In a screw terminal, this part is drawn up by the screw and squeezes the wire against a fixed contact blade. Heights are from the circuit board, other distances from the screw's axis, in mm.
- Blade: 2.4 wide, heights 7.8 to 9.0. The screw's point bears on top of it.
- Screw: M3 × 0.5, tightened to 0.73 N·m, which gives about 0.73 / (0.2 × 0.003) = 1,200 N.
- Wire: 18 to 12 AWG, stripped 5, entering at heights 3.9 to 8.5 through a throat 3.4 wide. The clamp opens 4.
- Housing pocket: 5.5 wide, 4.7 long, 15.3 high, 0.13 narrower on each side at its top. On the wire side a slot 3 wide reaches 3.7 from the axis, up to height 6.2.
- A wire pushed in while the clamp is raised must not slip under it.
- Seven per power supply, 1.4 million a year, in cabinet air at up to 60 °C.

The clamp has to turn 1,200 N of screw force into pressure on the wire, inside a pocket 5.5 mm wide. It is a folded strip of DC01 steel, 0.91 mm thick, stamped, tapped, case-hardened, zinc-plated and then baked, since hydrogen from the plating could crack the hard skin under the screw's lasting pull. At 1.4 million a year a stamping die suits it.

The strip's ends lap to form the roof, and the M3 thread runs through both. That makes it 1.85 mm long. The lower end reaches round only 77% of the thread, so the shear is 1,200 / (π × 3 × 0.91 × 1.77) = 79 MPa. A single layer would see 140 MPa.

The floor spans 3.18 mm between the walls. Under a central load it bends at about 1,200 × 3.18 / 8 / (4.2 × 0.91² / 6) = 820 MPa if the walls hold its ends rigid. They are the same thin strip and give, so the stress is higher, up to the 1,650 MPa of hinged ends. Both are far over what soft DC01 takes. Hence the hard skin, to be tested at full torque.

Inside, the cage is 5.2 mm high, which leaves 4 mm under the blade for the wire. A 2.2 mm wide guard hangs from the floor and closes the entry when the cage is up.

CAD program (OpenSCAD, mm):

```openscad
// Cage. Folded strip whose ends lap as the roof. The screw bears on the contact's blade and draws the floor up against the wire.

$fn = 96;
eps = 0.01;

M3 = 3;
CAGE_T = 0.91;
CAGE_R = 0.46;
CAGE_W = 5;
CAGE_L = 4.2;
CAGE_FLOOR = 3.8;
CAGE_TRAVEL = 4;
CAGE_ROOF = 2 * CAGE_T + 0.03;
GUARD_W = 2.2;
GUARD_Z = 0.2;
GUARD_Y = CAGE_L / 2 + CAGE_R + CAGE_T;
CONTACT_T = 1.21;
BLADE_TOP = CAGE_FLOOR + CAGE_TRAVEL + CONTACT_T;
CAGE_TOP = BLADE_TOP + CAGE_ROOF;

// Unit normal to the left of the line from a to b.
function left(a, b) = [a.y - b.y, b.x - a.x] / norm(b - a);

// Arcs of radius r about the bend centres, which lie inset from both legs.
function bends(points, inset, r) = [
    for (i = [1 : len(points) - 2])
        let (
            m = left(points[i - 1], points[i]),
            n = left(points[i], points[i + 1]),
            centre = points[i] + inset * (m + n),
            steps = ceil($fn / 4)
        )
        for (k = [0 : steps])
            let (a = 90 * k / steps)
            centre - r * (cos(a) * m + sin(a) * n)
];

function reversed(list) = [for (i = [len(list) - 1 : -1 : 0]) list[i]];

// Section of a bent strip: metal lies left of the points; radius is the inner one.
// Every bend is a right angle to the left.
module strip(points, thickness, radius) {
    last = len(points) - 1;
    inset = radius + thickness;
    polygon(concat(
        [points[0]],
        bends(points, inset, inset),
        [points[last],
         points[last] + thickness * left(points[last - 1], points[last])],
        reversed(bends(points, inset, radius)),
        [points[0] + thickness * left(points[0], points[1])]
    ));
}

tapped = true;

t = CAGE_T;
half = CAGE_W / 2;
floor_z = CAGE_FLOOR - CAGE_T;
path = [
    [half - t - CAGE_R, BLADE_TOP + t],
    [-half, BLADE_TOP + t],
    [-half, floor_z],
    [half, floor_z],
    [half, CAGE_TOP],
    [-half, CAGE_TOP]
];

module cage() {
    difference() {
        union() {
            rotate([90, 0, 0])
                linear_extrude(CAGE_L, center = true)
                    strip(path, t, CAGE_R);
            // guard that shuts the entry under the raised floor
            rotate([90, 0, 90])
                linear_extrude(GUARD_W, center = true)
                    strip([[GUARD_Y, GUARD_Z], [GUARD_Y, CAGE_FLOOR], [0, CAGE_FLOOR]], t, CAGE_R);
        }
        if (tapped)
            translate([0, 0, CAGE_TOP - CAGE_ROOF - CAGE_R])
                cylinder(r = M3 / 2, h = CAGE_ROOF + CAGE_R + eps);
    }
}

cage();
```
